Lower half of a floor robot's gearbox, 200,000 a year. Origin: swivel axis, at the top of the base's posts; millimetres.

- Posts, for 2.6 screws: (0, -25.5), (-22, 13), (45, 16.5). The base has a 44 round well under the origin.
- Nylon turret below, its roof at z = -4.2: its 7 neck turns inside this part up to z = 0.4; its 18 collar pushes up at z = 0, with 150 N when someone leans on the robot.
- Steel shaft, 3, through the neck; its gear starts at z = 2.8.
- Turning shaft, 2, at (6, -10.4), foot at -1.4, gear from 2.4.
- Fixed 2 pins at (17.9, -11.8) and (20, 0), gears from 5.7 and 5. No gear is over 18.7 across.
- Motor, 20.1 wide, 15.1 high, 25 long, along +x from x = 34.5; axis z = 10.3, nose 6.15, tail boss 10.
- Cover meets it at z = 10.3; 2 mm screws at (-14, 7), (36, -15.8), (56, 15.8). Round each screw's boss fits a collar of the cover, 4.8 inside, 6.7 outside and 1 deep. On its roof the cover carries one more gear, on a stud at (-6, -10.4); the box reaches out under it.

The lower bearings and both pin seats belong in one piece, so that their centres come from one mould. Moulded acetal keeps its size and runs well on steel and against the nylon turret, so no bushes are needed.

The floor is 1.6 mm thick and spreads over the base's well, where a short spigot centres it. Its flat underside takes the turret's collar. A boss below gives the neck a 7.2 mm bore. Above it, the 3 mm shaft has its own 3.15 mm bore, so play in the turret doesn't reach the gear mesh.

The 2 mm shaft runs in a 2.15 mm bore. The two fixed pins are pressed into 1.95 mm blind bores, in bosses that also set how low the gears can sit.

The motor lies on two ribs, with its nose in a half-round seat that the cover completes. The box splits at the motor's axis, so motor and gears all drop in from above.

The model, in FreeCAD:

```python
"""Gearbox case. The tops of the base's posts, z = 0 in the brief, are at z = 25 here."""

import math
import FreeCAD as App
import Part
from FreeCAD import Vector


def polar(radius, angle, about=(0, 0)):
    return about[0] + radius * math.cos(math.radians(angle)), about[1] + radius * math.sin(math.radians(angle))


THIN = 1.6
DRAFT, RIB_DRAFT = 1, 0.5
LEAD_IN = 0.3
BIG_CLEAR = 2.9
SMALL_PILOT = 1.6
SMALL_BOSS = 4.6
SHAFT_PRESS = 1.95
SHAFT_RUN = 2.15
JOURNAL = 3
JOURNAL_RUN = 3.15
CAP_WALL = 0.8
WELL_R = 22
RUN_Z = CAP_WALL  # the level that the turret's tyres run on
MODULE = 0.5
PINION_TEETH = 12
WHEEL_TEETH = 36
GEAR_HUB = 4.6
CENTRES = MODULE * (PINION_TEETH + WHEEL_TEETH) / 2
TAKE_OFF, IDLE, CROWN = polar(CENTRES, -60), polar(CENTRES, -120), (20, 0)
REDUCTION = polar(CENTRES, math.degrees(math.atan2(-TAKE_OFF[1], CROWN[0] - TAKE_OFF[0]) - math.acos(math.dist(TAKE_OFF, CROWN) / 2 / CENTRES)), TAKE_OFF)
CASE_Z = 25
SPLIT = 35.3
GEAR_ROOM = 10.25
OUTPUT_Z = 27.8
TAKE_OFF_Z = 27.4
REDUCTION_Z = 30.7
CROWN_Z = 34
MOUNTS = [(0, -25.5), (-22, 13), (45, 16.5)]
CASE_SCREWS = [((-14, 7), (0, 0)), ((36, -15.8), (36, 0)), ((56, 15.8), (56, 0))]  # each with the way its rib points
MOTOR = (20.1, 15.1, 25)
MOTOR_X = 34.5
MOTOR_NOSE = 6.15
MOTOR_TAIL = 10
CRADLE = MOTOR[1] / 2 + 0.05  # from the motor's axis to the ribs under it and the roof over it
TAKE_OFF_FOOT = 23.6
NECK_TOP = 25.4
CROWN_SLEEVE = 4
TYRE_D = 22
AXLE_Z = RUN_Z + TYRE_D / 2
TURRET_H = 9
NECK_D = 7


def bar(start, end, width):
    """A round-ended strip between two points."""
    along = (end - start).normalize() * (width / 2)
    side = Vector(-along.y, along.x, 0)
    return Part.Face(Part.Wire([
        Part.LineSegment(start - side, end - side).toShape(),
        Part.Arc(end - side, end + along, end + side).toShape(),
        Part.LineSegment(end + side, start + side).toShape(),
        Part.Arc(start + side, start - along, start - side).toShape(),
    ]))


def corner_points(corner, z, inset):
    """The ends of a corner's arc, or its one point, with the outline moved in by inset."""
    centre, radius, normals = corner
    return [centre + normal * (radius - inset) + Vector(0, 0, z) for normal in normals]


def outline(corners, z, inset=0):
    """A face from corners of (centre, radius, outward normals of the sides that meet there)."""
    edges = []
    for corner, following in zip(corners, corners[1:] + corners[:1]):
        centre, radius, normals = corner
        points = corner_points(corner, z, inset)
        if len(normals) == 2 and radius != inset:
            middle = (normals[0] + normals[1]).normalize()
            edges.append(Part.Arc(points[0], centre + middle * (radius - inset) + Vector(0, 0, z), points[1]).toShape())
        edges.append(Part.LineSegment(points[-1], corner_points(following, z, inset)[0]).toShape())
    return Part.Face(Part.Wire(edges))


def drawn(corners, z0, z1, draft):
    """Draws an outline up or down from z0 to z1; it narrows on the way by its draft."""
    inset = abs(z1 - z0) * math.tan(math.radians(draft))
    faces = [outline(corners, z0), outline(corners, z1, inset)]
    for corner, following in zip(corners, corners[1:] + corners[:1]):
        centre, _, normals = corner
        near, far = corner_points(corner, z0, 0), corner_points(corner, z1, inset)
        if len(normals) == 2:
            slope = Part.LineSegment(near[0], far[0]).toShape()
            faces.append(slope.revolve(centre, normals[0].cross(normals[1]), math.degrees(normals[0].getAngle(normals[1]))))
        next_near, next_far = corner_points(following, z0, 0)[0], corner_points(following, z1, inset)[0]
        faces.append(Part.Face(Part.makePolygon([near[-1], next_near, next_far, far[-1], near[-1]])))
    return Part.Solid(Part.Shell(faces))


def turned(points, at=(0, 0)):
    """Revolves an outline of (radius, height) about z."""
    profile = Part.Face(Part.makePolygon([Vector(r, 0, z) for r, z in points + points[:1]]))
    return profile.revolve(Vector(0, 0, 0), Vector(0, 0, 1), 360).translated(Vector(at[0], at[1], 0))


def post(d, z0, z1, draft=RIB_DRAFT, at=(0, 0)):
    """A round boss or core, d across at z0, that narrows toward z1."""
    return turned([(0, z0), (d / 2, z0), (d / 2 - abs(z1 - z0) * math.tan(math.radians(draft)), z1), (0, z1)], at)


def hole(d, mouth, end, draft=0, at=(0, 0)):
    """A cored hole with a lead-in at its mouth; straight where it grips or bears."""
    lead, taper = math.copysign(LEAD_IN, end - mouth), abs(end - mouth) * math.tan(math.radians(draft))
    return turned([(0, mouth), (d / 2 + LEAD_IN, mouth), (d / 2, mouth + lead), (d / 2 - taper, end), (0, end)], at)


def pilot(d, mouth, end, at):
    """A drafted hole for a tapping screw, d across where the thread grips."""
    return hole(d + 0.05, mouth, end, RIB_DRAFT, at)


def seat(d, x0, x1, z):
    """A round seat along x."""
    return Part.makeCylinder(d / 2, x1 - x0, Vector(x0, 0, z), Vector(1, 0, 0))


def outward(start, end):
    """The normal on the right of the way from start to end."""
    return Vector(end.y - start.y, start.x - end.x, 0).normalize()


def gear_plan(grow, reach):
    """The room of the gears, drawn on along the motor as far as x = reach."""
    room, end = GEAR_ROOM + grow, reach + grow
    output, idle, take_off, reduction, crown = [Vector(x, y, 0) for x, y in ((0, 0), IDLE, TAKE_OFF, REDUCTION, CROWN)]
    up, down = Vector(0, 1, 0), Vector(0, -1, 0)
    a, b, c = outward(output, idle), outward(take_off, reduction), outward(reduction, crown)
    return [
        (output, room, [up, a]),
        (idle, room, [a, down]),
        (take_off + (down + b) * (room / (1 + down.dot(b))), 0, [down, b]),
        (reduction, room, [b, c]),
        (crown + (c + down) * (room / (1 + c.dot(down))), 0, [c, down]),
        (Vector(end, -room, 0), 0, [Vector(1, -1, 0)]),
        (Vector(end, room, 0), 0, [Vector(1, 1, 0)]),
    ]


def motor_bay():
    x0, x1 = MOTOR_X - 0.15, MOTOR_X + MOTOR[2] + 0.15
    return [
        (Vector(x0, -GEAR_ROOM, 0), 0, [Vector(-1, -1, 0)]),
        (Vector(x1, -GEAR_ROOM, 0), 0, [Vector(1, -1, 0)]),
        (Vector(x1, GEAR_ROOM, 0), 0, [Vector(1, 1, 0)]),
        (Vector(x0, GEAR_ROOM, 0), 0, [Vector(-1, 1, 0)]),
    ]


def case_ears(width):
    """A strip from each cover screw to the wall beside it."""
    ears = []
    for place, toward in CASE_SCREWS:
        start, end = Vector(place[0], place[1], CASE_Z), Vector(toward[0], toward[1], CASE_Z)
        ears.append(bar(start, start + (end - start).normalize() * 4.5, width))
    return ears


def case_rib(place, toward, width, z0, z1):
    """A drafted rib from a cover screw into the wall beside it."""
    start = Vector(place[0], place[1], 0)
    along = (Vector(toward[0], toward[1], 0) - start).normalize()
    side, up = Vector(-along.y, along.x, 0), Vector(0, 0, 1)
    foot, top = width / 2, width / 2 - (z1 - z0) * math.tan(math.radians(RIB_DRAFT))
    points = [start + side * s + up * z for s, z in ((-foot, z0), (foot, z0), (top, z1), (-top, z1))]
    return Part.Face(Part.makePolygon(points + points[:1])).extrude(along * 4.5)


floor, tail, bosses = CASE_Z + THIN, MOTOR_X + MOTOR[2] + 0.15, [place for place, _ in CASE_SCREWS]

feet = [bar(Vector(x, y, CASE_Z), Vector(x * 0.6 if x < 30 else x, 0, CASE_Z), 7.4) for x, y in MOUNTS]
plate = outline(gear_plan(THIN + 0.4, tail), CASE_Z).extrude(Vector(0, 0, THIN))
plate = plate.multiFuse(
    [Part.makeCylinder(WELL_R + THIN, THIN, Vector(0, 0, CASE_Z))]
    + [strip.extrude(Vector(0, 0, THIN)) for strip in feet + case_ears(6.6)]
).removeSplitter()
walls = [drawn(gear_plan(THIN + 0.15, tail), floor, SPLIT, DRAFT)]
walls += [case_rib(place, toward, 1.3, floor, SPLIT - 1.5) for place, toward in CASE_SCREWS]
walls += [post(SMALL_BOSS + 0.15, floor, SPLIT, at=place) for place in bosses]
case = plate.multiFuse(walls).removeSplitter()
rooms = [pilot(SMALL_PILOT, SPLIT, floor, place) for place in bosses]
rooms.append(drawn(gear_plan(0, MOTOR_X - 0.15 - THIN), SPLIT, floor, DRAFT))
rooms.append(drawn(motor_bay(), SPLIT, floor, RIB_DRAFT))
case = case.cut(rooms)

# Motor cradle; case and cover pinch the motor's nose
added = []
for x in (MOTOR_X + 4, MOTOR_X + MOTOR[2] - 5):
    added.append(Part.makeBox(1.2, 12, SPLIT - CRADLE - floor, Vector(x - 0.6, -6, floor)))
holes = [
    seat(MOTOR_NOSE, MOTOR_X - 3, MOTOR_X + 1, SPLIT),
    seat(MOTOR_TAIL, MOTOR_X + MOTOR[2] - 1, MOTOR_X + MOTOR[2] + 4, SPLIT),
]

# Spigot in the base's well, swivel bearing with the vertical shaft's own bearing over it, and the seats of three gears
added.append(turned([(WELL_R - 1.5, CASE_Z), (WELL_R - 0.15, CASE_Z), (WELL_R - 0.15, CASE_Z - 1.1), (WELL_R - 0.55, CASE_Z - 1.5), (WELL_R - 1.5, CASE_Z - 1.5)]))
low = AXLE_Z + TURRET_H + 0.5
added.append(post(NECK_D + 3.4, CASE_Z, low, DRAFT))
added.append(turned([(0, floor), (NECK_D / 2 + 1.7, floor), (NECK_D / 2 + 1.7, OUTPUT_Z - 0.6), (JOURNAL, OUTPUT_Z - 0.6), (JOURNAL, OUTPUT_Z - 0.2), (0, OUTPUT_Z - 0.2)]))
holes.append(hole(NECK_D + 0.2, low, NECK_TOP + 0.2))
holes.append(hole(JOURNAL_RUN, OUTPUT_Z - 0.2, NECK_TOP))
added.append(post(GEAR_HUB, TAKE_OFF_FOOT, TAKE_OFF_Z - 0.1, 0, TAKE_OFF))
holes.append(hole(SHAFT_RUN, TAKE_OFF_Z - 0.1, TAKE_OFF_FOOT, at=TAKE_OFF))
for place, z in ((REDUCTION, REDUCTION_Z), (CROWN, CROWN_Z - CROWN_SLEEVE)):
    added.append(post(GEAR_HUB + 0.3, floor, z - 0.1, at=place))
    holes.append(hole(SHAFT_PRESS, z - 0.1, CASE_Z + 1, at=place))
for place in MOUNTS:
    holes.append(hole(BIG_CLEAR, floor, CASE_Z, at=place))

case = case.multiFuse(added).removeSplitter()
result = case.cut(holes).removeSplitter()
Part.show(result)
```
